Two upright steel tubes, 31.75 mm square and 156 mm between centres, form the spine of a humanoid robot. At knee height they need a cross-piece that locates the removable shin covers. Measured from the midpoint between the tubes, each cover half brings up two 8 mm pegs: the front pair at 30 mm either side and 58 mm forward, the rear pair at 30 mm either side and 42 mm back. The pegs have 6 mm of full diameter, starting 1 mm below the cross-piece. A hex key and M4 cap screws with 7 mm heads must pass upward on the same four axes. Nine cables climb in a row 38 mm forward, spread over 101 mm, in a rubber comb of 110 by 21 mm that is glued on top, centred 42 mm forward; two more pass 8 mm back. In service a cover of under 3 kg hangs here from two hooks. Sixty a year, indoors.

One flat plate does it all, so I cut it by laser from 3.04 mm S235 and weld it to the tubes. Two square openings of 32.15 mm let it slide down the tubes with 0.2 mm a side, and place it sideways for welding. They don't hold its height, so a fixture has to set that.

Four 8.6 mm holes take the pegs with 0.3 mm of play all round, and pass the 7 mm screw heads. The plate is thinner than the pegs' full diameter is long, so they locate on their cylinders and not on their tips.

A central window of 108 by 76 mm clears the cable row. It leaves webs 20 mm deep in front and behind, which hold the peg holes, and about 8 mm between window and tube. The outline tapers from 208 mm at the tubes to 84 mm at front and back. A hanging cover of 30 N is a light load for these webs.

CAD program (CadQuery, mm):

```python
"""Knee rung. Its holes take the shins' pegs, and pass the driver for the thighs' screws."""

import cadquery as cq

SHEET = 3.04
SHIN_Y = -8
SPINE = 31.75
SPINE_X = 78
RUNG_HOLES = (30, 50)
PEG_D = 8


def symmetric(half):
    """A whole outline from its right half, which runs upward."""
    return half + [(-x, y) for x, y in reversed(half) if x]


thickness = SHEET
hole = PEG_D + 0.6

window = (
    cq.Workplane("XY", origin=(0, SHIN_Y, 0))
    .rect(108, 76)
    .extrude(thickness)
    .edges("|Z")
    .fillet(14)
)
spine_windows = (
    cq.Workplane("XY")
    .pushPoints([(SPINE_X, 0), (-SPINE_X, 0)])
    .rect(SPINE + 0.4, SPINE + 0.4)
    .extrude(thickness)
    .edges("|Z")
    .fillet(3)
)

result = (
    cq.Workplane("XY")
    .polyline(symmetric([(42, -66), (104, -28), (104, 28), (42, 50)]))
    .close()
    .extrude(thickness)
    .edges("|Z")
    .fillet(6)
    .cut(window)
    .cut(spine_windows)
    .faces(">Z")
    .workplane(origin=(0, SHIN_Y, thickness))
    .rect(2 * RUNG_HOLES[0], 2 * RUNG_HOLES[1], forConstruction=True)
    .vertices()
    .hole(hole)
)
```
